At both ends of an air cylinder we need the cross-shaped middle piece of a universal joint. It swings between two lugs on one axis and carries the cylinder's fork on another; the axes cross at right angles, and that crossing is zero.

On the first axis, the lugs hold dry flanged bushes of 25 mm bore. The flange faces are 69.5 mm from zero on each side, the bushes end at 91 mm and the lugs at 103 mm. On the second axis a 35 mm pin runs in a dry bush, 39 mm outside and 30 mm long. The fork's gap is 35 mm, and its floor is at least 46 mm from zero.

The cylinder pushes with 14 kN. The fork sways 34 degrees each way on its pin. 60 pieces a year, no greasing.

The piece is a ball with two arms, turned from both ends; then flats and the pin's bush seat are milled. The ball's 38 mm radius clears the fork's floor by 8 mm, and the flats make it 34.6 mm wide, which leaves 0.2 mm on each side in the fork.

The arms are 34 mm thick for a reason: as the fork sways they pass between its ears, which are 35 mm apart. Each side carries 7 kN at the middle of its bush, 81 mm out. Where the arm leaves the ball that gives 7,000 x 47 / 3,859 = 85 MPa. 42CrMo4, bought quenched and tempered, takes it with a wide margin and needs no hardening afterwards.

Journals of 24.95 mm run in the bushes. The shoulders stop 0.15 mm short of each flange, so the flanges take side thrust without binding.

CAD program (build123d, mm):

```python
"""Trunnion."""

from build123d import *

BREAK = 0.5
LUG_T = 87
LUG_WEB = 32
JOURNAL_D = 25
ARM_D = 34
EYE_R = 38
EYE_W = 34.6
EYE_BUSH = 39
THRUST_FLANGE_T = 1.5
UP = (Align.CENTER, Align.CENTER, Align.MIN)


class Bored(BasePartObject):
    """A seat with a lead-in at its mouth."""

    def __init__(self, d, depth):
        mouth = Solid.make_cone(d / 2 - 1, d / 2 + BREAK, 1 + BREAK, Plane.XY.offset(-1 - BREAK))
        super().__init__(mouth + Solid.make_cylinder(d / 2, depth, Plane.XY.offset(-depth)), mode=Mode.SUBTRACT)


def top(z):
    """A face that looks up."""
    return Pos(0, 0, z)


def section(*corners, edge=BREAK):
    """Half the section of a round piece, from (diameter, z) taken anticlockwise. Outside corners get a chamfer: a third number is its size."""
    points = [Vector(c[0] / 2, c[1]) for c in corners]
    outline = []
    for k, p in enumerate(points):
        back, on = (points[k - 1] - p).normalized(), (points[(k + 1) % len(points)] - p).normalized()
        size = corners[k][2] if len(corners[k]) > 2 else edge
        square = on.cross(back).Z > 0.999 and p.X > 0
        outline += [p + back * size, p + on * size] if square and size else [p]
    with BuildSketch(Plane.XZ) as half:
        Polygon(*outline, align=None)
    return half.sketch


def trunnion_section():
    arm, end, d = LUG_T - LUG_WEB / 2 - THRUST_FLANGE_T - 0.15, LUG_T + LUG_WEB / 2, JOURNAL_D - 0.05
    with BuildSketch(Plane.XZ) as half:
        Circle(EYE_R)
        split(bisect_by=Plane.YZ)
        add(Plane.XZ.to_local_coords(section((0, -end), (d, -end, 1.5), (d, -arm), (ARM_D, -arm), (ARM_D, arm), (d, arm), (d, end, 1.5), (0, end)).face()))
    return half.sketch


face = Rot(-90, 0, 0) * top(EYE_W / 2)
with BuildPart() as trunnion:
    revolve(trunnion_section(), Axis.Z)
    with Locations(face, Rot(0, 0, 180) * face):
        Box(3 * EYE_R, 3 * EYE_R, EYE_R, align=UP, mode=Mode.SUBTRACT)
    with Locations(face):
        Bored(EYE_BUSH, EYE_W)

result = trunnion.part
```
